The upper end of an actuator's steel shaft needs a bearing that keeps it off the aluminium housing. The shaft is 17.95 mm across and has a groove with a 15.85 mm floor, 6.2 mm wide; the housing's seat is 18.5 mm. The bearing must go on over the shaft's end and then follow it into the seat. It works through 90 degree turns, greased, for 500,000 cycles at -20 to 80 °C, and takes up to 3.5 kN sideways when the shaft is held on its stop. One goes into each of 10,000 actuators a year.

Acetal slides well on anodised aluminium and is springy enough to snap into a groove, so a moulded split band does the job. It is 1.2 mm thick and 6 mm wide, with a 1.2 mm gap. Opening it from 15.85 to 17.95 mm over the shaft bends it by only about 0.8% on average.

Its outside is 18.25 mm, which leaves 0.25 mm of running play in the seat. The steel then stays 0.15 mm clear of the housing when the shaft leans to one side.

Load is the weak point: 3,500 / (15.85 x 6) = 37 MPa. Acetal bears that for a time but creeps, so the 0.15 mm has to be confirmed in a life test with the shaft held on its stop.

The part in build123d (millimetres):

```python
"""Upper bearing band."""

from build123d import *

UPPER_SEAT_D = 18.5
BAND_W = 6
BAND_T = 1.2
BAND_PLAY = 0.25
BAND_GAP = 1.2
seat_d = UPPER_SEAT_D

with BuildPart() as band:
    with BuildSketch():
        Circle((seat_d - BAND_PLAY) / 2)
        Circle((seat_d - BAND_PLAY) / 2 - BAND_T, mode=Mode.SUBTRACT)
        Rectangle(BAND_GAP, seat_d, align=(Align.CENTER, Align.MAX), mode=Mode.SUBTRACT)
    extrude(amount=BAND_W / 2, both=True)

result = band.part
```
